When a robot's shoulder joint overruns, a dog cast on the upper arm runs into one of two fixed lugs. Something must soften that blow in both directions.

Radii are from the joint's axis, angles from the dog's middle:
- The dog spans radii 81 to 96 mm and ±12°, and stands 26 mm off the arm's face.
- The lugs' faces are radial and reach out to 94 mm. They overlap the dog's height but for its last 1 mm at the root.
- First touch must come at 25° to either side.
- A fixed barrel of 78.5 mm radius lies close inside; outside, there is room to 100 mm.
- The drive can hold 395 N m against the stop. Design for a blow of 83 J.
- Oil mist. The fitter renews it after a crash. 400 a year.

To soften a blow of 83 J the rubber must be thick. From the dog's side at 12° to first touch at 25° there are 13°, which at mid-radius is 20 mm. Both pads use all of it. The drive's steady push, 395 N m at 87 mm, is 4.5 kN; the blow squeezes a pad by about half, as an estimate still to be tested. That holds for rubber of 95 Shore A. Common sheet of 70 Shore A is too soft: the drive's push alone would squeeze it by more than half.

Both pads are one piece, joined by a 3 mm strap over the outside of the dog. The opening has radial sides, so it is narrower inside, 33.5 mm, than outside, 40 mm. Sprung over the dog and glued, it holds like a dovetail, and the fitter can prise it off.

The inner radius is 80.5 mm, 2 mm clear of the barrel, and the outer one is 99 mm. The outer corners are rounded 4 mm, beyond where the lugs touch.

The section is the same through its 25 mm height, so it is cut from NBR sheet of 95 Shore A, which stands oil. No mould is needed.

The model, in build123d:

```python
"""J2 buffer. Two thick pads and the strap between them. It is sprung over the dog, which holds it like a dovetail."""

import math
from build123d import *

def polar(radius, angle):
    return radius * math.cos(math.radians(angle)), radius * math.sin(math.radians(angle))


BARREL_R = 78
J2_DOG_R = (81, 96)
J2_DOG_HALF = 12
J2_BUFFER_R = (80.5, 99)
J2_BUFFER_HALF = 25
J2_BUFFER = 25
CUT = Mode.SUBTRACT


def sector(r0, r1, a0, a1, inset=0):
    inner, outer = ([polar(r, a) for a in (a0 + math.degrees(math.asin(inset / r)), (a0 + a1) / 2, a1 - math.degrees(math.asin(inset / r)))] for r in (r0 + inset, r1 - inset))
    with BuildSketch() as sketch:
        with BuildLine():
            ThreePointArc(*outer)
            Line(outer[2], inner[2])
            ThreePointArc(*inner[::-1])
            Line(inner[0], outer[0])
        make_face()
    return sketch.face()


with BuildPart() as buffer:
    with BuildSketch() as plan:
        add(sector(*J2_BUFFER_R, -J2_BUFFER_HALF, J2_BUFFER_HALF))
        fillet(plan.vertices().sort_by_distance((0, 0, 0))[2:], 4)
        add(sector(BARREL_R, J2_DOG_R[1], -J2_DOG_HALF, J2_DOG_HALF), mode=CUT)
    extrude(amount=J2_BUFFER)

result = buffer.part
```
